- Function: holds a 200 W servo on a bulkhead and lets its toothed belt be tensioned.
- Motor: 60 mm square flange, 7 thick; pilot 50 diameter and 3 high; four 5.5 mm holes on a 70 mm circle. Screws enter from the motor's side.
- Bulkhead: flat aluminium face with four M5 threads on 28 x 79 mm, centred on the motor's axis. The driven shaft is 49 mm away, along the 28 mm direction.
- Belt adjustment: 4 mm in all, along that line.
- A bush of 16.5 mm radius stands round the driven shaft's axis.
- On the side away from the driven shaft, the heads of two M5 screws stand on the bulkhead's face, 8.5 in diameter and 5 high. They are 36.5 mm from the motor's axis along the line between the shafts, and 20 mm to either side of that line.
- Belt pull up to about 100 N.
- The screws into the bulkhead must be reachable with the motor in place.
- 300 a year, in a closed, dry housing.

This is a flat job, so I laser-cut it from S235 plate and tap it. Steel gives the M5 motor screws a sound thread in little depth: 6 mm of plate takes them, and also swallows the 3 mm pilot.

A 50.3 mm hole centres the motor. Four M5 threads on the 70 mm circle take its screws from behind. The bulkhead screws pass through 5.5 mm slots with 4 mm of travel, all parallel to the line between the two shafts, so the whole motor slides to tension the belt. At 39.5 mm from the centre line the slots lie outside the 60 mm motor body, and a straight driver reaches them once the motor's power plug is out.

The outline is 59 x 94 mm with 10 mm corners, centred on the motor. With the slots at mid-travel its edge stands 19.5 mm from the driven shaft's axis, 3 mm clear of the bush, and its far edge stands 2.75 mm from the heads of the bulkhead's two screws. A 62 mm outline would leave only 1.25 mm at the heads, and stop the motor 0.75 mm short of the tight end of its slots; it would also meet the bush 0.5 mm before the slack end. The 59 mm leave 0.75 mm at the heads at the tight end and 1 mm at the bush at the slack end, where the motor's 60 mm flange comes nearer and still clears it by 0.5 mm, so the bush can stay on. Outside the motor's M5 threads 2.25 mm of steel remain. Zinc plating keeps it from rusting.

CAD program (build123d, mm):

```python
"""J4 motor plate."""

import math
from typing import NamedTuple
from build123d import *

PITCH = {3: 0.5, 4: 0.7, 5: 0.8, 6: 1, 8: 1.25, 10: 1.5, 12: 1.75, 14: 2, 16: 2}
CLEARANCE = {3: 3.4, 4: 4.5, 5: 5.5, 6: 6.6, 8: 9, 10: 11, 14: 15.5, 16: 18}
DRILL_POINT = 140


class Holes(NamedTuple):
    """Like holes. Each place stands on the face, with its z out of the metal."""
    places: list
    d: float
    depth: float
    pitch: float = 0  # tapped
    seat: tuple = ()  # counterbore: diameter, depth
    reamed: bool = False

    @property
    def core(self):
        return round(self.d - self.pitch + 0.001, 1) if self.pitch else self.d

    @property
    def drilled(self):
        return self.depth + 3 * self.pitch


def circle_of(pcd, count, first=0, centre=(0, 0)):
    """Spots evenly spaced on a pitch circle."""
    return [polar(pcd / 2, first + 360 * k / count, centre) for k in range(count)]


def polar(radius, angle, centre=(0, 0)):
    return centre[0] + radius * math.cos(math.radians(angle)), centre[1] + radius * math.sin(math.radians(angle))


def corners(across, along, centre=(0, 0)):
    """Spots at the corners of a rectangle."""
    return [(centre[0] + u * across / 2, centre[1] + v * along / 2) for u, v in ((1, 1), (-1, 1), (-1, -1), (1, -1))]


def place(way, level, spot=(0, 0), spin=0):
    """A place with its z along way ("+X" ... "-Z"), at level on that axis; spot gives the two other coordinates."""
    axis, sign = "XYZ".index(way[1]), int(way[0] + "1")
    origin = [*spot[:axis], level, *spot[axis:]]
    return Location(Plane(origin, x_dir=(0, 1, 0) if axis == 0 else (1, 0, 0), z_dir=[sign * (k == axis) for k in range(3)])) * Rot(0, 0, spin)


def on(way, level, spots):
    return [place(way, level, spot) for spot in spots]


def tapped(size, places, depth, through=False, pitch=0):
    pitch = pitch or PITCH[size]
    return Holes(places, size, depth + 2 * pitch * through, pitch)


class Motor(NamedTuple):
    """The flange face is z = 0, the shaft points up, the sockets stand on the +y side."""
    frame: float
    pcd: float
    screw: int
    flange: float
    pilot: tuple  # diameter, height
    shaft: tuple  # diameter, shoulder, tip
    key: tuple  # width, height over the shaft
    end_screw: int
    ends: tuple  # how far stator, brake and encoder reach behind the flange
    ribs: int
    plugs: tuple  # power, encoder
    entries: tuple  # the ways that the power and the encoder socket face

    def spots(self, centre=(0, 0)):
        return circle_of(self.pcd, 4, 45, centre)

    @property
    def sockets(self):
        """The y and z of the power socket on the brake, and of the encoder's."""
        power, signal = (plug.socket for plug in self.plugs)
        return [(self.frame / 2 - 1 + power / 2, -(self.ends[0] + self.ends[1]) / 2), (0.4 * self.frame + signal / 2, -(self.ends[1] + self.ends[2]) / 2)]

    @property
    def mouths(self):
        mouths = []
        for way, (y, z), plug in zip(self.entries, self.sockets, self.plugs):
            size = plug.socket
            level, spot = {"X": (0.65 * size * int(way[0] + "1"), (y, z)), "Y": (y + size / 2, (0, z)), "Z": (z + size / 2, (0, y))}[way[1]]
            mouths.append(place(way, level, spot))
        return mouths


class Plug(NamedTuple):
    """A round keyed plug, whose ring screws into its socket."""
    thread: float
    reach: float
    body: tuple  # diameter, length
    socket: float  # size of the socket's housing


M12 = Plug(12, 6, (15, 20), 16)
M8 = Plug(8, 5, (9, 12), 11)
J4_MOTOR = Motor(60, 70, 5, 7, (50, 3), (14, 14, 30), (5, 2), 4, (54, 84, 105), 0, (M12, M8), ("-X", "-X"))
TENSION = 4  # travel in the motor plates' slots
J4_PLATE_T = 6
J4_PLATE, J4_PLATE_SPOTS = (59, 94, 10), corners(28, 79)  # narrow enough to clear the bulkhead's screw heads and the bush over the whole travel
J4_PLATE_TAPS = tapped(5, on("+Z", J4_PLATE_T, J4_MOTOR.spots()), J4_PLATE_T, True)


def cut(*bodies):
    add(list(bodies), mode=Mode.SUBTRACT)


def drill(*patterns):
    """Takes the holes out of the piece that is being built, with the drill's point."""
    cutters = []
    for holes in patterns:
        point = holes.core / 2 / math.tan(math.radians(DRILL_POINT / 2))
        mouth = [(holes.seat[0] / 2, 0.5), (holes.seat[0] / 2, -holes.seat[1]), (holes.d / 2, -holes.seat[1])] if holes.seat else [(holes.d / 2, 0.5)]
        side = [(0, 0.5), *mouth, (holes.d / 2, -holes.depth), (holes.core / 2, -holes.depth), (holes.core / 2, -holes.drilled), (0, -holes.drilled - point)]
        cutter = Solid.revolve(Face(Wire.make_polygon([(r, 0, z) for r, z in dict.fromkeys(side)])), 360, Axis.Z)
        cutters += [spot * cutter for spot in holes.places]
    cut(*cutters)


def motor_plate_sketch(size, motor, spots, screw):
    with BuildSketch() as plate:
        RectangleRounded(*size)
        Circle(motor.pilot[0] / 2 + 0.15, mode=Mode.SUBTRACT)
        with Locations(*spots):
            SlotCenterToCenter(TENSION, CLEARANCE[screw], mode=Mode.SUBTRACT)
    return plate.sketch


def way(frame, *along):
    return list((frame * Pos(*along)).position - frame.position)


with BuildPart() as plate:
    extrude(motor_plate_sketch(J4_PLATE, J4_MOTOR, J4_PLATE_SPOTS, 5), J4_PLATE_T)
    drill(J4_PLATE_TAPS)

result = plate.part
```
